Fixed foot of a small robot arm, 60 a year. Millimetres from the centre of its underside; x forward, z up.
- Mounting plate: M10 threads on a 150 square; 6 mm pins, 7 high, at (55, ±82).
- Drive: 86 mm spigot and eight M5 on a 96 circle, seated at z 114. Its motor hangs below, within 80 diameter, to z 19.
- Turning plate above z 165, with a skirt of 88 radius down to z 160.
- A 10 mm stop pin at (78, 0) stands 12 above z 163 and takes 2.2 kN sideways.
- A 12 mm harness rolls round the drive through ±165° and leaves to the rear; its clip needs M4 at radius 61, 218°, z 8.
- Rear box at x −102: M4 at y ±50, z 20 and 126.
- Inside it: board, M3 at y ±36, z 69 and 117; shelf, M4 at y ±30, z 8; earths, M5 at y ±42, z 44.
- Tilt: 350 N·m.

The drive and the rolling harness want the same space, so the base is two walls, one inside the other. An inner tower, 54 mm in outside radius, carries the drive on its top with the motor hanging inside. The outer wall starts at 80 mm. The 26 mm trough between them lets a 12 mm harness turn back on itself, and a window leads it to the rear.

Such a shape suits a sand casting in A356. From solid it would start as a 15 kg block. Outer walls have 1.2° of draft, which leaves the rim at 86 mm radius, 2 mm inside the skirt.

Stress is low. The 8 mm floor between the two walls bears the most: 350 N·m puts up to 44 N/mm round the tower's foot, which bends the floor across the 26 mm gap with about 53 MPa.

The wall thickens inward round the stop pin, which sits 18 mm deep. Foot, top, drive seat and rear face are milled, and the dowel holes are reamed to slip over the pins.

The model, in FreeCAD:

```python
"""Base."""

import FreeCAD as App
import Part
from FreeCAD import Vector
from math import cos, radians, sin, sqrt, tan

WAYS = {"+X": Vector(1, 0, 0), "-X": Vector(-1, 0, 0), "+Z": Vector(0, 0, 1), "-Z": Vector(0, 0, -1)}
PITCH = {3: 0.5, 4: 0.7, 5: 0.8, 6: 1.0, 8: 1.25, 10: 1.5}  # ISO metric coarse
CLEAR = {3: 3.4, 4: 4.5, 5: 5.5, 6: 6.6, 8: 9, 10: 11}  # ISO 273 medium
POINT = 0.3  # height of a drill's point, in diameters
STOCK = 2  # machining stock on castings
DRAFT = 1.2
LEAD = 0.5  # lead-in chamfer
PIN_PRESS = 0.03
PIN_SLIP = 0.02  # the piece that goes over a pair of dowels is reamed this much over size


def facing(way, at=(0, 0, 0)):
    x_dir = Vector(0, 1, 0) if "X" in way else Vector(1, 0, 0)
    z_dir = WAYS[way]
    return App.Placement(Vector(*at), App.Rotation(x_dir, z_dir.cross(x_dir), z_dir, "ZXY"))


def spots(way, centre, pairs):
    plane = facing(way, centre)
    return [tuple(plane.multVec(Vector(u, v, 0))) for u, v in pairs]


def polar(radius, angle):
    return radius * cos(radians(angle)), radius * sin(radians(angle))


def ring(way, centre, pcd, count, start=0):
    return spots(way, centre, [polar(pcd / 2, start + 360 * k / count) for k in range(count)])


def corners(u, v):
    return [(-u / 2, -v / 2), (u / 2, -v / 2), (u / 2, v / 2), (-u / 2, v / 2)]


def grid(way, centre, u, v):
    return spots(way, centre, corners(u, v))


def level(points, **new):
    """The same pattern at another x, y or z."""
    return [tuple(new.get(name, old) for name, old in zip("xyz", p)) for p in points]


def rods(way, points, d, length):
    return [Part.makeCylinder(d / 2, length, Vector(*p), WAYS[way]) for p in points]


def block(x, y, z, r=0):
    """A box between the limits x, y and z, with the edges along X rounded."""
    box = Part.makeBox(x[1] - x[0], y[1] - y[0], z[1] - z[0], Vector(x[0], y[0], z[0]))
    if r:
        box = box.makeFillet(r, [e for e in box.Edges if e.BoundBox.XLength > 1])
    return box


def spun(points):
    """Revolves a profile of (radius, z) about Z."""
    outline = [Vector(r, 0, z) for r, z in points]
    profile = Part.Face(Part.makePolygon(outline + outline[:1]))
    return profile.revolve(Vector(0, 0, 0), Vector(0, 0, 1), 360)


def rounded(x, z, width, height, r):
    """A rounded rectangle in a level plane, centred on (x, 0, z)."""
    u, v = width / 2 - r, height / 2 - r
    up = Vector(0, 0, 1)
    return Part.Wire([
        Part.makeCircle(r, Vector(x + u, v, z), up, 0, 90),
        Part.makeLine(Vector(x + u, v + r, z), Vector(x - u, v + r, z)),
        Part.makeCircle(r, Vector(x - u, v, z), up, 90, 180),
        Part.makeLine(Vector(x - u - r, v, z), Vector(x - u - r, -v, z)),
        Part.makeCircle(r, Vector(x - u, -v, z), up, 180, 270),
        Part.makeLine(Vector(x - u, -v - r, z), Vector(x + u, -v - r, z)),
        Part.makeCircle(r, Vector(x + u, -v, z), up, 270, 360),
        Part.makeLine(Vector(x + u + r, -v, z), Vector(x + u + r, v, z)),
    ])


def tapered(x, z, width, height, r, rise, taper):
    """A rounded rectangle drawn upwards, with its sides leaning in."""
    inset = rise * tan(radians(taper))
    lower = rounded(x, z, width, height, r)
    upper = rounded(x, z + rise, width - 2 * inset, height - 2 * inset, r - inset)
    return Part.makeLoft([lower, upper], True, True)


def cutter(kind, size, depth):
    """What one feature takes away, below its mouth at z = 0, or above it for a face."""
    if kind == "face":
        return Part.makeBox(size[0], size[1], depth, Vector(-size[0] / 2, -size[1] / 2, 0))
    if kind == "seat":
        return spun([(0, 0), (size / 2 + LEAD, 0), (size / 2, -LEAD), (size / 2, -depth), (0, -depth)])
    if kind in ("pocket", "counterbore"):
        return Part.makeCylinder(size / 2, depth, Vector(0, 0, -depth))
    if kind == "drill":
        return spun([(0, 0), (size / 2, 0), (size / 2, -depth), (0, -depth - POINT * size)])
    core, more = pilot(kind, size)
    deep = depth + more
    return spun([(0, 0), (size / 2, 0), (size / 2, -depth), (core / 2, -depth),
                 (core / 2, -deep), (0, -deep - POINT * core)])


def pilot(kind, size):
    """The drill ahead of a tap or reamer, and how much deeper it goes."""
    return (size - PITCH[size], 2 * PITCH[size]) if kind == "tap" else (round(size - 0.2, 1), 1)


def zero_mark(way, at):
    """A dimple that lines up with its fellow across the joint when the axis stands at zero"""
    return ("drill", way, [at], 2.5, 0.6)


def machine(part, cuts):
    for kind, way, at, size, depth in cuts:
        tool = cutter(kind, size, depth)
        part = part.cut([tool.transformed(facing(way, p).toMatrix()) for p in at])
    return part


GEAR_25_LENGTH, GEAR_25_PCD, GEAR_25_COUNT = 44, 96, 8
STOP_PIN = 10
STOP_DEEP = 18
WALL = 6  # of the castings
FOOT, FOOT_T, FOOT_BOLTS, FOOT_BLEND = 180, 14, 150, 7
BASE_R, BASE_TOP, BASE_FLOOR = 89, 163, 8
NECK_X, NECK_W, NECK_TOP = -102, 120, 140
CROWN_W, CROWN_Z = NECK_W - 14, (136, 148)  # runs from the base's barrel over the neck and the connector box
TOWER_R, LOOP_R = 54, 80  # the harness rolls between the tower and the wall
OUTPUT_1 = 172
MOUNT_1 = OUTPUT_1 - GEAR_25_LENGTH
FLANGE_25_T = 14
FLANGE_25_PILOT = 86
TOWER_TOP = MOUNT_1 - FLANGE_25_T
STOP_1, STOP_FLAT = (78, 0, BASE_TOP), 70
LOOP_START = 218
BASE_CLIP = (*polar(61, LOOP_START), BASE_FLOOR)
BASE_BOLTS = grid("+Z", (0, 0, FOOT_T), FOOT_BOLTS, FOOT_BOLTS)
BASE_DOWELS = [(55, -82, 0), (55, 82, 0)]
BOX_MIDDLE = 73
BOX_SCREWS = grid("-X", (NECK_X, 0, BOX_MIDDLE), 100, 106)
BOARD_HOLES = (72, 48)
BOARD_MIDDLE = 93
BOARD_SCREWS = grid("-X", (NECK_X, 0, BOARD_MIDDLE), *BOARD_HOLES)
BASE_EARTHS = [(NECK_X, y, 44) for y in (-42, 42)]  # for the protective earth, and for the leads' screens
SHELF_SCREWS = [(NECK_X, y, 8) for y in (-30, 30)]
CABLE_WINDOW = ((-95, -30), (-16, 34), (16, 60))
# kind, way, at, size, depth
BASE_CUTS = [
    ("face", "-Z", [(-8, 0, 0)], (FOOT + 28, FOOT + 4), 5),
    ("drill", "-Z", level(BASE_BOLTS, z=0), CLEAR[10], FOOT_T + 2),
    ("ream", "-Z", BASE_DOWELS, 6 + PIN_SLIP, 9),
    ("tap", "-Z", level([BASE_CLIP], z=0), 4, BASE_FLOOR + 2),
    ("face", "+Z", [(0, 0, BASE_TOP)], (2 * BASE_R, 2 * BASE_R), STOCK),
    ("pocket", "+Z", [(0, 0, TOWER_TOP + STOCK)], 2 * TOWER_R + 4, STOCK),
    ("seat", "+Z", [(0, 0, TOWER_TOP)], FLANGE_25_PILOT, 24),
    ("tap", "+Z", ring("+Z", (0, 0, TOWER_TOP), GEAR_25_PCD, GEAR_25_COUNT), 5, 13),
    ("ream", "+Z", [STOP_1], STOP_PIN - PIN_PRESS, STOP_DEEP),
    ("counterbore", "+Z", level(BASE_BOLTS, z=FOOT_T + 1), 20, 1 + STOCK),
    ("face", "-X", [(NECK_X, 0, CROWN_Z[1] / 2)], (NECK_W + 10, CROWN_Z[1] + 6), 4.5),
    ("tap", "-X", BOX_SCREWS, 4, 10),
    ("tap", "-X", BOARD_SCREWS, 3, 8),
    ("tap", "-X", BASE_EARTHS, 5, 13),
    ("tap", "-X", SHELF_SCREWS, 4, 10),
    zero_mark("-X", (-86.2, 0, BASE_TOP - 7)),
]


def base_body():
    r = BASE_R - 1
    blend_r, blend_z = r + FOOT_BLEND, FOOT_T + FOOT_BLEND
    blend_start = Vector(blend_r, 0, FOOT_T)
    blend_middle = Vector(blend_r - FOOT_BLEND / sqrt(2), 0, blend_z - FOOT_BLEND / sqrt(2))
    blend_end = Vector(r, 0, blend_z)
    profile = Part.Wire([
        Part.makeLine(Vector(0, 0, -STOCK), Vector(FOOT, 0, -STOCK)),
        Part.makeLine(Vector(FOOT, 0, -STOCK), Vector(FOOT, 0, FOOT_T)),
        Part.makeLine(Vector(FOOT, 0, FOOT_T), blend_start),
        Part.Arc(blend_start, blend_middle, blend_end).toShape(),
        Part.makeLine(blend_end, Vector(r, 0, 2 * FOOT_T)),
        Part.makeLine(Vector(r, 0, 2 * FOOT_T), Vector(0, 0, 2 * FOOT_T)),
        Part.makeLine(Vector(0, 0, 2 * FOOT_T), Vector(0, 0, -STOCK)),
    ])
    foot = Part.Face(profile).revolve(Vector(0, 0, 0), Vector(0, 0, 1), 360)
    foot = foot.common(tapered(0, -STOCK, FOOT, FOOT, 14, 3 * FOOT_T, DRAFT))

    height = BASE_TOP + 2 * STOCK
    barrel_r = BASE_R + 0.5
    barrel = Part.makeCone(barrel_r, barrel_r - height * tan(radians(DRAFT)), height, Vector(0, 0, -STOCK))

    neck = ((NECK_X - 4.5) / 2, -STOCK, 4.5 - NECK_X, NECK_W + 4, 4)
    crown = tapered(NECK_X, CROWN_Z[0], 132, CROWN_W, 30, CROWN_Z[1] - CROWN_Z[0], 30)
    crown = crown.common(tapered(*neck, CROWN_Z[1] + STOCK, DRAFT))
    return foot.multiFuse([barrel, tapered(*neck, NECK_TOP + STOCK, DRAFT), crown]).removeSplitter()


def stop_boss():
    return block((STOP_FLAT, BASE_R), (-45, 45), (BASE_TOP - 24, BASE_TOP + STOCK))


def base_room():
    # behind the board
    pocket = block((NECK_X - 20, -60), (-52, 52), (16, NECK_TOP - 8), 6)
    pocket = pocket.cut(Part.makeCylinder(LOOP_R + WALL, BASE_TOP))
    pocket = pocket.cut(rods("+X", level(BOX_SCREWS, x=NECK_X - 5), 14, 60))
    pocket = pocket.cut(rods("+X", level(BOARD_SCREWS, x=NECK_X - 5), 8, 40))
    pocket = pocket.cut(rods("+X", level(BASE_EARTHS, x=NECK_X - 5), 11, 40))

    room = spun([(TOWER_R, BASE_FLOOR + 2), (TOWER_R + 2, BASE_FLOOR), (LOOP_R - 1, BASE_FLOOR), (LOOP_R + 2, BASE_FLOOR + 3),
                 (LOOP_R, BASE_TOP + STOCK), (LOOP_R - 2, BASE_TOP + 25), (0, BASE_TOP + 25), (0, -25), (TOWER_R - 9, -25),
                 (TOWER_R - 7, 0), (TOWER_R - 7, TOWER_TOP - 32), (41, TOWER_TOP - 16), (41, TOWER_TOP + STOCK),
                 (TOWER_R, TOWER_TOP + STOCK)])
    room = room.cut(stop_boss())
    return room.multiFuse([block(*CABLE_WINDOW, 8), pocket]).removeSplitter()


base = base_body().cut(base_room())
base = machine(base, BASE_CUTS)

result = base.removeSplitter()
Part.show(result)
```
